- Table on which a palletizing arm's cast base is bolted; 300 needed a year.
- Datum: the arm's turning axis, at the middle of the table.
- Above: the base, with eight M16 bolts on a 610 mm circle, 10° either side of each diagonal. Two 10 mm dowels, 30 mm long and half sunk in the base, stand on a 550 mm circle at 45° and 225°.
- The base's foot is hollow and open below within a radius of 232 mm. It holds cables, and dust must stay out.
- Below: four legs, 120 mm square, centred at ±415 and ±440 mm. Beams of the same width join them under all four edges.
- Load: 6 kN of weight and an overturning moment of 6 kNm.
- People work beside its edges.

The plate covers the frame exactly, 950 × 1,000 mm, and has no hole in the middle, because it is also the floor of the base's cable room.

Thickness comes from the bolts. The overturning moment pulls the worst one with 4 × 6,000 / (8 × 0.61) = 4.9 kN. The farthest bolt is 130 mm from a beam's edge. On a strip 260 mm wide, 15 mm of S235 then sees about 65 MPa.

A laser cuts the outline and the eight 17.5 mm clearance holes in one pass. It can't hold a dowel fit, so those two holes are drilled and reamed to 10 mm, right through. The corners are rounded by 8 mm, and a chamfer mill breaks the outer edges by 0.5 mm on both faces for the sake of hands. The plate is welded to the frame and painted.

The model, in FreeCAD:

```python
"""Pedestal top."""

import math
import FreeCAD as App
import Part
from FreeCAD import Vector

LEAD_IN = 0.8
EDGE_BREAK = 0.5  # on cut edges that a hand meets
CLEAR = {16: 17.5}


def polar(r, angle):
    return r * math.cos(math.radians(angle)), r * math.sin(math.radians(angle))


def evenly(count, first=0):
    return [first + 360 * k / count for k in range(count)]


def oblong(x, y, thick, r):
    """A flat piece on z = 0, centred on the z axis, with rounded corners."""
    box = Part.makeBox(x, y, thick, Vector(-x / 2, -y / 2, 0))
    corners = [e for e in box.Edges if abs(e.CenterOfMass.z - thick / 2) < 0.01]
    return box.makeFillet(r, corners)


def reamed(spot, d, depth):
    """What a reamed hole with a lead-in takes away, down from spot."""
    r = d / 2
    section = [(0, -depth), (r, -depth), (r, -LEAD_IN), (r + LEAD_IN, 0), (r + LEAD_IN, 1), (0, 1), (0, -depth)]
    face = Part.Face(Part.makePolygon([Vector(x, 0, z) for x, z in section]))
    tool = face.revolve(Vector(0, 0, 0), Vector(0, 0, 1), 360)
    return tool.translated(spot)


DOWEL_D, DOWEL_L = 10, 30

PEDESTAL_X, PEDESTAL_Y, TOP_T = 950, 1000, 15
BASE_BOLTS = [polar(305, a + b) for a in evenly(4, 45) for b in (-10, 10)]
BASE_DOWELS = [polar(550 / 2, a) for a in evenly(2, 45)]

plate = oblong(PEDESTAL_X, PEDESTAL_Y, TOP_T, 8)

# The broken edges round both faces
rims = [e for e in plate.Edges if abs(e.CenterOfMass.z - TOP_T / 2) > TOP_T / 2 - 0.01]
plate = plate.makeChamfer(EDGE_BREAK, rims)

holes = [Part.makeCylinder(CLEAR[16] / 2, TOP_T + 2, Vector(x, y, -1)) for x, y in BASE_BOLTS]
holes += [reamed(Vector(x, y, TOP_T), DOWEL_D, DOWEL_L / 2 + 1) for x, y in BASE_DOWELS]

result = plate.cut(holes)
Part.show(result)
```
